- Job: lies behind the lips of a strut channel and takes the screw that clamps a bracket to its front.
- Datum: screw axis, on the channel's centre line.
- Channel: mouth 22.2 mm; inside width 35.9 to 38.3 mm; lip edges start 11.1 mm from the axis and are 1.5 to 2.7 mm thick; at least 10.9 mm from lip edges to floor.
- Enters lengthwise through the mouth, turns clockwise a quarter turn, and must then not spin.
- Screw: 3/8-16 UNC, entering from the lip side.
- Spring, on the floor side: 2.4 mm high when solid. Its flat end turn, of 1.1 mm wire, grips a 12 mm diameter on the axis; the wire climbs 1.5 mm before running outward.
- Loads: 13.6 kN screw tension; 2.67 kN slip along the channel.
- Indoors, some condensation.
- 200,000 a year.

Height comes first: 10.9 mm less the solid spring leaves 8.5 mm, so the nut is 8 mm thick. At 13.6 kN it bends to about 750 MPa beside the thread, which calls for hardened 16MnCr5.

It is 20 mm wide for the mouth. Ends slanted by 6 degrees give two different diagonals: 35.3 mm turns inside the narrowest channel, and 39.2 mm jams in the widest.

Strip blanks are coined in a closed die, which suits the volume. The die forms two lip grooves, 22 to 28 mm across their floors, with seven 0.5 mm teeth in each against slip. It also forms the bevel that leads the nut under the lips. Groove flanks slope 30 degrees to leave the die.

On the back, a ring 1.5 mm deep leaves a 12 mm collar. The collar's wall is upright so that the spring does not ride off, and its edge is chamfered 0.3 mm to let the wire on. The hole is drilled and tapped, with an 11 mm countersink to guide the screw.

The part in FreeCAD (millimetres):

```python
"""Channel nut."""

import math
import FreeCAD as App
import Part
from FreeCAD import Vector

INCH = 25.4
THREAD_D = 3 / 8 * INCH
NUT_W = 20
NUT_T = 8
END_SPAN = 33.2
END_SLANT = 6
TURN_CORNER = 3
STOP_CORNER = 1.5
NUT_EDGE = 0.15
LEAD_IN_D = 11  # 90 degree countersink on the clamping face
GROOVE_SPAN = 25
GROOVE_W = 3  # at the floor
GROOVE_DEPTH = 1.2
GROOVE_FLANK = 30
TEETH = 7
TOOTH_PITCH = 2.5
TOOTH_H = 0.5
BEVEL_SIDE = 2.5
BEVEL_END = 1.5
COLLAR_D = 12
COLLAR_LEAD = 0.3
SEAT_W = 1.2  # at the floor
SEAT_DEPTH = 1.5
SEAT_DRAFT = 15  # of the outer wall


def nut_corners(span=END_SPAN, width=NUT_W):
    """x, y and radius of a turning corner, a stop corner, and their opposites."""
    lean = width / 2 * math.tan(math.radians(END_SLANT))
    half = [(span / 2 - lean, width / 2, TURN_CORNER), (-span / 2 - lean, width / 2, STOP_CORNER)]
    return half + [(-x, -y, radius) for x, y, radius in half]


def nut_outline(span=END_SPAN, width=NUT_W, z=0):
    corners = nut_corners(span, width)
    points = [Vector(x, y, z) for x, y, _ in corners]
    arcs = []
    for i, (_, _, radius) in enumerate(corners):
        corner = points[i]
        back = (points[i - 1] - corner).normalize()
        ahead = (points[(i + 1) % len(points)] - corner).normalize()
        inward = (back + ahead).normalize()
        half_angle = back.getAngle(ahead) / 2
        setback = radius / math.tan(half_angle)
        middle = corner + inward * (radius / math.sin(half_angle) - radius)
        arcs.append((corner + back * setback, middle, corner + ahead * setback))
    edges = []
    for i, (start, middle, end) in enumerate(arcs):
        edges.append(Part.Arc(start, middle, end).toShape())
        edges.append(Part.makeLine(end, arcs[(i + 1) % len(arcs)][0]))
    return Part.Wire(edges)


def polygon_face(points):
    return Part.Face(Part.makePolygon(points + points[:1]))


def make_coined_nut():
    """The nut before it is drilled and tapped; the clamping face is at z = 0."""
    face = nut_outline(END_SPAN - 2 * BEVEL_END, NUT_W - 2 * BEVEL_SIDE)
    outline = nut_outline(z=GROOVE_DEPTH)
    mouth = GROOVE_W + 2 * GROOVE_DEPTH * math.tan(math.radians(GROOVE_FLANK))

    bevel = Part.makeLoft([face, outline], True, True)
    body = Part.Face(outline).extrude(Vector(0, 0, NUT_T - GROOVE_DEPTH))
    top_edges = [e for e in body.Edges if e.BoundBox.ZMin > NUT_T - 0.01]
    body = body.makeFillet(NUT_EDGE, top_edges)
    nut = body.fuse(bevel).removeSplitter()

    # lip grooves, with their teeth left standing
    teeth = []
    for i in range(TEETH):
        y = (i - (TEETH - 1) / 2) * TOOTH_PITCH
        tooth = polygon_face([
            Vector(-END_SPAN, y - TOOTH_H, GROOVE_DEPTH),
            Vector(-END_SPAN, y, GROOVE_DEPTH - TOOTH_H),
            Vector(-END_SPAN, y + TOOTH_H, GROOVE_DEPTH),
        ])
        teeth.append(tooth.extrude(Vector(2 * END_SPAN, 0, 0)))
    for x in (-GROOVE_SPAN / 2, GROOVE_SPAN / 2):
        groove = polygon_face([
            Vector(x - mouth / 2, -NUT_W, 0),
            Vector(x + mouth / 2, -NUT_W, 0),
            Vector(x + GROOVE_W / 2, -NUT_W, GROOVE_DEPTH),
            Vector(x - GROOVE_W / 2, -NUT_W, GROOVE_DEPTH),
        ]).extrude(Vector(0, 2 * NUT_W, 0))
        nut = nut.cut(groove.cut(teeth))

    # spring seat
    collar = COLLAR_D / 2
    seat = polygon_face([
        Vector(collar - COLLAR_LEAD, 0, NUT_T),
        Vector(collar, 0, NUT_T - COLLAR_LEAD),
        Vector(collar, 0, NUT_T - SEAT_DEPTH),
        Vector(collar + SEAT_W, 0, NUT_T - SEAT_DEPTH),
        Vector(collar + SEAT_W + SEAT_DEPTH * math.tan(math.radians(SEAT_DRAFT)), 0, NUT_T),
    ]).revolve(Vector(0, 0, 0), Vector(0, 0, 1), 360)
    return nut.cut(seat)


coined = make_coined_nut()
nut = coined.cut(Part.makeCylinder(THREAD_D / 2, NUT_T))
nut = nut.cut(Part.makeCone(LEAD_IN_D / 2, 0, LEAD_IN_D / 2))

result = nut.removeSplitter()
Part.show(result)
```
